Houses the impeller of a boat's waste pump, between motor and inlet cover, and carries the outlet.

Datum: front face on the shaft axis, in mm; angles anticlockwise from 3 o'clock, seen from the front, as the shaft turns.

- Impeller: flexible, six vanes, 51.4 across, 22.3 long; runs between 1 mm steel plates 22 apart and folds to R20 at 243°.
- Front plate: rear face 1 ahead; inlet slot 8.5 wide at R31, 252–288°.
- Its gasket: open to R26.6 and, below, from x −15.8 to 22 out to R37.
- Cover: rear face 3 ahead; M5 studs at R34.5, 90/210/330°; 4.2 locating holes, 3.6 deep, at R34.5, 186/350°.
- Motor: face 35.5 back, can 75 diameter, boss 25.95 by 2, M4 holes at R33.5, 48/228°.
- Shaft 10; seal 10x22x6.
- Outlet: 25 mm hose at 186°, pulled with 150 N, 76 from the axis.
- Floor 42 below. 1.4 bar. 20,000 a year.

Phenolic keeps its shape under clamp load and moulds this many openings at once. It is transfer moulded round three brass inserts for the studs.

The bore is 50 mm, which squeezes the vane tips by 0.7 mm, with a cam of 5 mm lift at 243°. A land stands 1 mm through the gasket, so bore and cam reach the front plate. Two pegs fit the cover's holes, and a 0.2 mm ridge presses the gasket round its opening.

The inlet groove is 11 mm deep, so the rear of each vane stays on the cam. It ends in a ramp that eases the tips back onto the bore. At the outlet a sill does the same duty for the vanes' rear ends.

Seal seat and motor socket are bored in one set-up, to keep the seal true to the shaft. Pockets thin the heavy places.

The spigot is 25.4 mm outside. At its root 150 N x 35.5 mm on 1,156 mm³ gives 4.6 MPa.

The model, in FreeCAD:

```python
"""Pump body."""

import FreeCAD as App
import Part
from FreeCAD import Vector
from math import asin, cos, degrees, radians, sin, tan

HEAD_R = 41
DRAFT, BORE_DRAFT = 1, 0.5
GASKET_T, PLATE_T = 1, 1
OPENING_R, OPENING_X, LAND_PLAY = 26.6, 22, 0.2  # the gaskets' opening, which the body's land fills
RIDGE_W, RIDGE_H, RIDGE_SET = 1, 0.2, 0.7  # a ridge on body and housing squeezes each gasket round its opening
HOUSING_Z = 2 * GASKET_T + PLATE_T
STUD_CIRCLE_R = 34.5
STUD_ANGLES = (90, 210, 330)
INSERT_D = 7
INSERT_L = 12
PEG_D = 4
PEG_H = 3.3
PEG_ANGLES = (186, 350)
LOBE_W = 38
WALL = 3.2
CHANNEL_R = 37
CHANNEL_W = LOBE_W - 2 * WALL
BODY_L, SEAM_DEPTH, SKIRT_L = 38, 7, 2.5
NOTCH_W, NOTCH_ANGLE = 6, 43
OUTLET_ANGLE, OUTLET_DEPTH, OUTLET_REACH = 186, 17, 84.5
OUTLET_R, OUTLET_BARB_R, OUTLET_END_R, OUTLET_BARB_L = 12.7, 14, 13.2, 8  # for 1 inch hose
OUTLET_TIP_R, OUTLET_LEAD = 12.1, 2  # lead-in for the hose
OUTLET_BORE_R, PORT_START, PORT_LAND = 9, 18, 2
BORE_R, BORE_DEPTH, BORE_EDGE = 25, 22, 0.3
CAM_R, CAM_LIFT, CAM_ANGLE = 28, 5, 243  # displaces 14.7 cm3 a turn, 41 L/min at 2800 rpm
FEED_R, FEED_W, FEED_DEPTH = 31, 8.5, 11  # the plate's slot and the body's inlet groove
SLOT_ANGLES, PORT_ANGLE, GROOVE_END = (252, 288), 275, 294
RAMP_ANGLE, RAMP_L = 77, 22  # the groove's outer wall runs into the bore at 22 degrees, past the cam
POCKET_R, POCKET_W = 31.5, 6
POCKETS = ((-10, 28, 5), (68, 96, 16), (112, 154, 5), (248, 334, 16))  # first and last angle, depth of the floor
BACK_R, BACK_DEPTH, SEAL_BOSS_R = 35, 29.5, 16
SEAL_D, SEAL_L, SEAL_DEPTH = 22, 6, 24  # DIN 3760 seat, H8, for a shaft seal 10 x 22 x 6
SOCKET_L, BORING_STOCK = 2.5, 0.3  # the socket for the motor's pilot is bored in line with the seat
LEAD_IN, LEAD_IN_ANGLE = 0.5, 20  # for the seal, on its seat and on the shaft
SCREW_D = 4
SCREW_CIRCLE_R = 33.5
SCREW_ANGLES = (48, 228)
WELL_D = 8  # DIN 974 counterbore for the body screws' heads
MOTOR_R = 37.5
MOTOR_Z = SKIRT_L - BODY_L
PILOT_D = 26
SHAFT_D = 10

ORIGIN, X_AXIS, Z_AXIS = Vector(0, 0, 0), Vector(1, 0, 0), Vector(0, 0, 1)


def polar(r, angle):
    return Vector(r * cos(radians(angle)), r * sin(radians(angle)), 0)


def slope(length, angle=DRAFT):
    return length * tan(radians(angle))


LEAD_IN_L = LEAD_IN / tan(radians(LEAD_IN_ANGLE))
STUDS = [polar(STUD_CIRCLE_R, a) for a in STUD_ANGLES]
PEGS = [polar(STUD_CIRCLE_R, a) for a in PEG_ANGLES]
SCREWS = [polar(SCREW_CIRCLE_R, a) for a in SCREW_ANGLES]
OUTLET_PLANE = App.Placement(Vector(0, 0, -OUTLET_DEPTH), App.Rotation(Z_AXIS, polar(1, OUTLET_ANGLE)))


def profile(points):
    """A face in the XZ plane, from (x, z) corners."""
    return Part.Face(Part.makePolygon([Vector(x, 0, z) for x, z in points + points[:1]]))


def turned(points, plane=App.Placement(), angle=360):
    """A solid of revolution about the plane's normal, from (radius, height) corners."""
    part = profile(points).revolve(ORIGIN, Z_AXIS, angle)
    part.Placement = plane
    return part


def cone(start_r, end_r, z, height):
    return Part.makeCone(start_r, end_r, abs(height), Vector(0, 0, z), Vector(0, 0, height))


def placed(part, points):
    """A copy of the part at each point."""
    return [part.translated(p) for p in points]


def edges_along(part, axis):
    """The part's straight edges parallel to the axis."""
    return [e for e in part.Edges if abs(e.tangentAt(e.FirstParameter).dot(axis)) > 0.999]


def bore(depth, taper, inset=0.0):
    """The round bore, narrowed between outlet and inlet by the cam that folds the vanes."""
    r, cam_r = BORE_R - inset, CAM_R - inset
    cam = cone(cam_r, cam_r - slope(depth, taper), GASKET_T, -depth)
    cam = cam.translated(polar(BORE_R - CAM_LIFT - CAM_R, CAM_ANGLE))
    return cone(r, r - slope(depth, taper), GASKET_T, -depth).common(cam)


def arc_slot(radius, start, end, width, bottom, top):
    """A curved slot with round ends, which narrows towards its top by the draft."""
    wide = width / 2
    narrow = wide - slope(top - bottom)
    middle = turned([(radius - wide, bottom), (radius + wide, bottom), (radius + narrow, top), (radius - narrow, top)],
                    angle=end - start)
    cap = turned([(0, bottom), (wide, bottom), (narrow, top), (0, top)], angle=180)
    first = cap.rotated(ORIGIN, Z_AXIS, 180 + start).translated(polar(radius, start))
    last = cap.rotated(ORIGIN, Z_AXIS, end).translated(polar(radius, end))
    return middle.rotated(ORIGIN, Z_AXIS, start).fuse(first).fuse(last)


def inlet_groove():
    """The inlet groove: from behind the plate's slot to the bore, where the vanes leave the cam. It ends in a ramp for their tips."""
    width, edge_r = FEED_W + 0.5, 1.5
    corner_r, start = FEED_R - width / 2 - edge_r, SLOT_ANGLES[0]
    lean = degrees(asin(edge_r / corner_r))  # angle taken up by the rounded corner at the port
    first, last = polar(FEED_R, start), polar(FEED_R, GROOVE_END)
    corner = polar(corner_r, PORT_ANGLE - lean)
    end_y = (last + polar(width / 2, RAMP_ANGLE - 90) + polar(RAMP_L, RAMP_ANGLE)).y
    floor_edge = polar(0.75 * BORE_R, PORT_ANGLE) + Vector(0, 0, -FEED_DEPTH)

    def outline(z, inset):
        half, edge = width / 2 - inset, edge_r + inset
        inner, outer = FEED_R - half, FEED_R + half
        outer_start, outer_end = polar(outer, start), polar(outer, GROOVE_END)
        inner_start, inner_end = polar(inner, start), polar(inner, PORT_ANGLE - lean)
        ramp = last + polar(half, RAMP_ANGLE - 90)
        ramp_end = ramp + polar((end_y - ramp.y) / sin(radians(RAMP_ANGLE)), RAMP_ANGLE)
        port = corner + polar(edge, PORT_ANGLE + 90)
        port_end = port + polar((end_y - port.y) / sin(radians(PORT_ANGLE)), PORT_ANGLE)
        curves = [
            Part.Arc(outer_start, polar(outer, (start + GROOVE_END) / 2), outer_end),
            Part.Arc(outer_end, last + polar(half, (GROOVE_END + RAMP_ANGLE + 270) / 2), ramp),
            Part.LineSegment(ramp, ramp_end),
            Part.LineSegment(ramp_end, port_end),
            Part.LineSegment(port_end, port),
            Part.Arc(port, corner + polar(edge, PORT_ANGLE + (90 - lean) / 2), inner_end),
            Part.Arc(inner_end, polar(inner, (start + PORT_ANGLE - lean) / 2), inner_start),
            Part.Arc(inner_start, first + polar(half, start - 90), outer_start),
        ]
        return Part.Wire([c.toShape() for c in curves]).translated(Vector(0, 0, z))

    groove = Part.makeLoft(
        [outline(GASKET_T, 0), outline(-FEED_DEPTH, slope(GASKET_T + FEED_DEPTH))], True, True
    )
    nearest = min(groove.Edges, key=lambda e: e.CenterOfMass.distanceToPoint(floor_edge))
    return groove.makeFillet(1, [nearest])  # runs on round the floor


def gasket_opening(height, grown=0.0):
    """The shape of the gaskets' opening, clear of bore, inlet groove and the waste channel in the cover."""
    left, right = -CHANNEL_W / 2 - grown, OPENING_X + grown
    part = (
        Part.makeBox(right - left, HEAD_R, height, Vector(left, -HEAD_R, 0))
        .common(Part.makeCylinder(CHANNEL_R + grown, height))
        .fuse(Part.makeCylinder(OPENING_R + grown, height))
        .removeSplitter()
    )
    outer = [e for e in edges_along(part, Z_AXIS) if e.CenterOfMass.y < -OPENING_R]
    part = part.makeFillet(3 + grown, outer)
    inner = [e for e in edges_along(part, Z_AXIS) if -OPENING_R < e.CenterOfMass.y < -1]
    return part.makeFillet(3 - grown, inner)


def gasket_ridge(height):
    return gasket_opening(height, RIDGE_SET + RIDGE_W).cut(gasket_opening(height, RIDGE_SET))


def body_front_hollow():
    """Bore and inlet groove, from the top of the land; the groove's floor and the bore's mouth are eased."""
    return (
        bore(GASKET_T + BORE_DEPTH, BORE_DRAFT)
        .fuse(inlet_groove())
        .fuse(bore(2 * BORE_EDGE, 45, -BORE_EDGE))
    )


def body_back_hollow():
    """The motor's recess, the pockets that thin the wall, and the pilot's socket and the seal's seat before they are bored."""
    depth, boss_r = -MOTOR_Z - BACK_DEPTH, SCREW_D + 1.5
    seat_r, socket_r, mouth = SEAL_D / 2 - BORING_STOCK, PILOT_D / 2 - BORING_STOCK, MOTOR_Z + SOCKET_L
    drain = Part.makeBox(
        NOTCH_W, SEAL_BOSS_R + 2, SOCKET_L + 0.5, Vector(-NOTCH_W / 2, -SEAL_BOSS_R - 2, MOTOR_Z)
    )
    hollow = cone(BACK_R, BACK_R - slope(depth), MOTOR_Z, depth)
    hollow = hollow.cut(cone(SEAL_BOSS_R, SEAL_BOSS_R + slope(depth), MOTOR_Z, depth))
    for boss in placed(cone(boss_r, boss_r + slope(depth), MOTOR_Z, depth), SCREWS):
        hollow = hollow.cut(boss)
    hollow = hollow.fuse(drain)  # drains the seal
    hollow = hollow.fuse(cone(MOTOR_R + 0.45, MOTOR_R + 0.4, -BODY_L, SKIRT_L))
    for start, end, floor in POCKETS:
        hollow = hollow.fuse(arc_slot(POCKET_R, start, end, POCKET_W, -BACK_DEPTH, -floor))
    return hollow.fuse(
        turned([(0, MOTOR_Z), (socket_r + slope(SOCKET_L), MOTOR_Z), (socket_r, mouth), (SEAL_D / 2 + LEAD_IN, mouth),
                (seat_r + slope(SEAL_L), mouth + LEAD_IN_L + 0.5), (seat_r, -SEAL_DEPTH),
                (SHAFT_D / 2 + 2, -SEAL_DEPTH), (SHAFT_D / 2 + 2, -BORE_DEPTH), (0, -BORE_DEPTH)])
    )


def outlet_bore():
    """The outlet's passage; its floor rises to the port, so that a land of the bore carries both ends of each vane."""
    mouth_r = OUTLET_BORE_R + slope(OUTLET_REACH - PORT_START, 0.6)
    sill, bottom = PLATE_T + PORT_LAND - BORE_DEPTH, -OUTLET_DEPTH - OUTLET_BORE_R - 1
    floor = (
        profile([(0, bottom), (HEAD_R - 3, bottom), (BORE_R + 2, sill), (0, sill + 0.5)])
        .extrude(Vector(0, 2 * OUTLET_R, 0))
        .translated(Vector(0, -OUTLET_R, 0))
        .rotated(ORIGIN, Z_AXIS, OUTLET_ANGLE)
    )
    passage = turned([(0, PORT_START), (OUTLET_BORE_R, PORT_START), (mouth_r, OUTLET_REACH), (0, OUTLET_REACH)], OUTLET_PLANE)
    return passage.cut(floor)


def body_moulding():
    """The pump body before it is bored, with the room of its inserts filled."""
    seam_r = HEAD_R - slope(OUTLET_DEPTH - SEAM_DEPTH)
    barb = OUTLET_REACH - OUTLET_BARB_L
    screw_hole = turned([(0, 0), (WELL_D / 2 + 0.2, 0), (WELL_D / 2, -OUTLET_DEPTH), (SCREW_D / 2 + 0.25, -OUTLET_DEPTH),
                         (SCREW_D / 2 + 0.45, MOTOR_Z), (0, MOTOR_Z)])
    r, top = PEG_D / 2, HOUSING_Z + PEG_H
    peg = turned([(0, 0), (r + slope(HOUSING_Z), 0), (r - slope(PEG_H - 0.5), top - 0.5), (r - 0.5, top), (0, top)])
    head = turned([(0, 0), (seam_r - 0.4, 0), (seam_r - 0.3, -SEAM_DEPTH), (seam_r, -SEAM_DEPTH), (HEAD_R, -OUTLET_DEPTH),
                   (HEAD_R - slope(BODY_L - OUTLET_DEPTH), -BODY_L), (0, -BODY_L)])
    outlet = turned([(0, BORE_R), (OUTLET_R, BORE_R), (OUTLET_R, barb - 0.6), (OUTLET_BARB_R, barb),
                     (OUTLET_END_R, OUTLET_REACH - OUTLET_LEAD), (OUTLET_TIP_R, OUTLET_REACH), (0, OUTLET_REACH)], OUTLET_PLANE)
    notch = Part.makeBox(5, NOTCH_W, 2 * SKIRT_L, Vector(HEAD_R - 5, -NOTCH_W / 2, -BODY_L - SKIRT_L))
    notch = notch.makeFillet(0.8, edges_along(notch, X_AXIS)).rotated(ORIGIN, Z_AXIS, NOTCH_ANGLE)
    drain = Part.makeBox(NOTCH_W, 8, 2 * SKIRT_L, Vector(-NOTCH_W / 2, -HEAD_R - 1, -BODY_L))

    body = head.fuse(outlet)
    body = body.fuse(gasket_opening(GASKET_T, -LAND_PLAY))  # the land carries bore and cam up to the plate
    body = body.fuse(gasket_ridge(RIDGE_H))
    for part in placed(peg, PEGS):
        body = body.fuse(part)
    body = body.cut(body_front_hollow()).cut(body_back_hollow()).cut(outlet_bore())
    for hole in placed(screw_hole, SCREWS):
        body = body.cut(hole)
    return body.cut(notch).cut(drain)  # drain behind the seal


def insert_blank():
    r = INSERT_D / 2
    return turned([(0, 0), (r, 0), (r, -4), (r - 0.4, -4.4), (r - 0.4, -6.6), (r, -7), (r, -INSERT_L), (0, -INSERT_L)])


motor_face = Vector(0, 0, MOTOR_Z)
result = body_moulding()
for blank in placed(insert_blank(), STUDS):
    result = result.cut(blank)
result = (
    result.cut(Part.makeCylinder(PILOT_D / 2, SOCKET_L, motor_face))
    .cut(Part.makeCylinder(SEAL_D / 2, -MOTOR_Z - SEAL_DEPTH, motor_face))
    .removeSplitter()
)
Part.show(result)
```
